The rotating shell of a drone's outrunner motor carries the magnets round the stator and drives the propeller. Datum: the plane on which the propeller's yoke sits, on the shaft's axis.

- Magnet ring: 65 mm outside, 60.6 mm inside, 12 mm high, its top 8 mm below the datum. The stator is 60 mm across, so the air gap is 0.3 mm.
- Shaft: press seat of 8.04 mm over the first 6 mm below the datum, with a 12 mm head above it.
- Yoke: 30 mm hub, two M3 screws 10.5 mm to each side of the axis. Square to the line of the screws, two arms narrow to 18 mm and reach 29 mm from the axis.
- The stator's windings reach to 6.7 mm below the datum, the fixed base's 66 mm flange to 22.5 mm and its 22 mm hub to 8.5 mm.
- Full thrust 50 N upward, torque 1.4 N m, 4,900 rpm.
- Cooling air comes in through seven open 10 mm vents in the base, rises through the stator and must get out.
- Yearly need: 300.

A 0.3 mm air gap leaves little room for run-out, so this is a turned part: the shaft's bore and the magnets' seat are both reached from the open end. 6061 keeps the spinning mass low.

- **Rim.** 68 mm outside and 65.1 mm inside, with 0.05 mm per side for the magnets' adhesive. It ends 1 mm above the base.
- **Hub.** 6 mm thick, the full length of the shaft's press seat, and still 0.7 mm clear of the windings. Thrust presses it against the shaft's head, so the press fit needn't hold it.
- **Drive.** Two M3 threads through the hub take the yoke's screws. At 10.5 mm radius each carries 1.4 / 0.021 = 67 N.
- **Top.** It slopes from 6 mm thick at the 32 mm seat to 3 mm near the rim.
- **Air.** Six milled windows of 11 x 16 mm are cut for it, and the spokes between them are nearly 7 mm wide at the narrowest. The yoke's arms all but cover two windows. The other four open 660 mm², more than the 550 mm² of the base's vents. Tumbling breaks the edges.

The part in CadQuery (millimetres):

```python
"""Motor bell, open end down. The yoke's seat, the datum, is at z = 26."""

import cadquery as cq

LEAD_IN = 0.4
BEARING_BORE = 8
BELL_D, BELL_BORE, BELL_LOW, BELL_FLOOR, BELL_RIM, BELL_TOP, BELL_SEAT_D = 68, 65.1, 4.5, 20, 23, 26, 32
BELL_WINDOW_R, BELL_WINDOW = 23.5, (11, 16)
YOKE_SCREW_Y = 10.5


def turned(points):
    """Revolves a list of (radius, height) about z."""
    return cq.Workplane("XZ").polyline(points).close().revolve(360, (0, 0, 0), (0, 1, 0))


def bell_windows():
    return (
        cq.Workplane("XY", origin=(0, 0, BELL_FLOOR))
        .polarArray(BELL_WINDOW_R, 0, 360, 6)
        .rect(*BELL_WINDOW)
        .extrude(BELL_TOP - BELL_FLOOR)
        .edges("|Z")
        .fillet(3.5)
    )


bell = turned([(BEARING_BORE / 2, BELL_FLOOR), (BELL_BORE / 2, BELL_FLOOR), (BELL_BORE / 2, BELL_LOW + LEAD_IN), (BELL_BORE / 2 + LEAD_IN, BELL_LOW), (BELL_D / 2, BELL_LOW),
               (BELL_D / 2, BELL_RIM - 1), (BELL_D / 2 - 1, BELL_RIM), (BELL_SEAT_D / 2, BELL_TOP), (BEARING_BORE / 2 + LEAD_IN, BELL_TOP), (BEARING_BORE / 2, BELL_TOP - LEAD_IN)])
bell = bell.cut(bell_windows())
bell = (
    bell.faces(">Z")
    .workplane(origin=(0, 0, BELL_TOP))
    .pushPoints([(0, -YOKE_SCREW_Y), (0, YOKE_SCREW_Y)])
    .hole(3)  # M3
)

result = bell
```
